This piece joins a bent water pipe to the inlet of a fire monitor's elevation swivel. Measure from the swivel's inlet face, back towards the pipe.

The pipe is 66 × 3 stainless 304, cut square at 62 mm. The swivel has six M6 tapped holes on a 90 mm circle, the first 4° round from its reference direction. A pilot of 69.95 mm stands 8 mm out of its face and carries an O-ring 65 × 3, centred 4 mm from the face, which must seal in your part. The water then enters a 50 mm bore.

Pressure reaches 1.2 MPa. The jet pushes crosswise with 1,000 N, 75 mm beyond the face. It lives outdoors and carries foam solution. We need 60 a year.

The pipe is 304, so the flange is too: it welds without a change of metal and needs no lining against foam. It is turned on both sides and drilled.

A 2 mm spigot of 59.8 mm centres the pipe for its butt weld. The bore narrows from 56 to 50 mm over a 24 mm cone, so the flow meets no step at the swivel. A socket 70 mm wide and 9 mm deep takes the pilot with 1 mm to spare, and its 1 mm chamfer leads the O-ring in.

The flange is 12 mm thick. A 76 mm hub behind it leaves 9 mm of metal behind the socket's edge and still clears M6 washers by 1 mm. At the weld the jet gives 1,000 × 137 mm = 137 N·m, or 15 MPa in the pipe's section. The worst bolt carries about 1.3 kN.

CAD program (build123d, mm):

```python
"""Loop flange. The swivel's inlet face is z = 0, and the pipe lies towards -z."""

from math import cos, radians, sin
from build123d import *

CLEAR = {2.5: 2.7, 3: 3.4, 4: 4.5, 5: 5.5, 6: 6.6}
LEAD_IN = 0.5  # chamfer on the weld spigot
LIFT_CLOCK = -4
PIPE_D, PIPE_WALL, BEND_R, STRAIGHT = 66, 3, 87, 50
PIPE_BORE = PIPE_D - 2 * PIPE_WALL
BORE = 50  # through the swivels
WELD_SPIGOT_D, WELD_SPIGOT_BORE, WELD_SPIGOT_H = PIPE_BORE - 0.2, 56, 2  # it centres the pipe on a turned end for welding
INLET_D = 104
INLET_PCD = 90
INLET_BOLTS = 6
INLET_SOCKET = 9
LOOP_FLANGE_H, LOOP_HUB_D, LOOP_HUB_H = 12, 76, 18
PILOT_D = 70
SPINDLE_END = 212
LOOP_X = 2 * BEND_R + STRAIGHT
LOOP_NECK = 2 * (LOOP_X - BEND_R) - SPINDLE_END


def steps(start, *lengths):
    """Half section of a round body from z = start: (d, to z) for a cylinder, (d, d, to z) for a cone."""
    corners, z = [(0, start)], start
    for *diameters, end in lengths:
        corners += [(diameters[0] / 2, z), (diameters[-1] / 2, end)]
        z = end
    with BuildSketch(Plane.XZ) as section:
        Polygon(*dict.fromkeys([*corners, (0, z)]), align=None)
    return section.sketch


def rims(piece, *wanted):
    """The round edges (d, z) of a piece."""
    circles = piece.edges().filter_by(GeomType.CIRCLE)
    return [e for e in circles for d, z in wanted if abs(2 * e.radius - d) < 0.2 and (e.arc_center - (0, 0, z)).length < 0.01]


def polar(r, angle):
    return r * cos(radians(angle)), r * sin(radians(angle))


def circle_of(pcd, count, start=0, centre=(0, 0)):
    """Centres on a pitch circle."""
    return [tuple(c + v for c, v in zip(centre, polar(pcd / 2, start + 360 * k / count))) for k in range(count)]


INLET_HOLES = circle_of(INLET_PCD, INLET_BOLTS, -LIFT_CLOCK)

with BuildPart() as flange:
    start = -LOOP_NECK - WELD_SPIGOT_H
    revolve(steps(start, (WELD_SPIGOT_D, -LOOP_NECK), (PIPE_D, -LOOP_HUB_H), (LOOP_HUB_D, -LOOP_FLANGE_H), (INLET_D, 0)))
    revolve(steps(start, (WELD_SPIGOT_BORE, -2 * LOOP_HUB_H), (WELD_SPIGOT_BORE, BORE, -LOOP_FLANGE_H), (BORE, -INLET_SOCKET), (PILOT_D, 0)), mode=Mode.SUBTRACT)
    fillet(rims(flange, (LOOP_HUB_D, -LOOP_HUB_H), (INLET_D, -LOOP_FLANGE_H)), 2)
    fillet(rims(flange, (PIPE_D, -LOOP_HUB_H)), 2)
    chamfer(rims(flange, (PILOT_D, 0), (PIPE_D, -LOOP_NECK), (INLET_D, 0)), 1)
    chamfer(rims(flange, (WELD_SPIGOT_D, start)), LEAD_IN)
    with Locations(INLET_HOLES):
        Hole(CLEAR[6] / 2)

result = flange.part
```
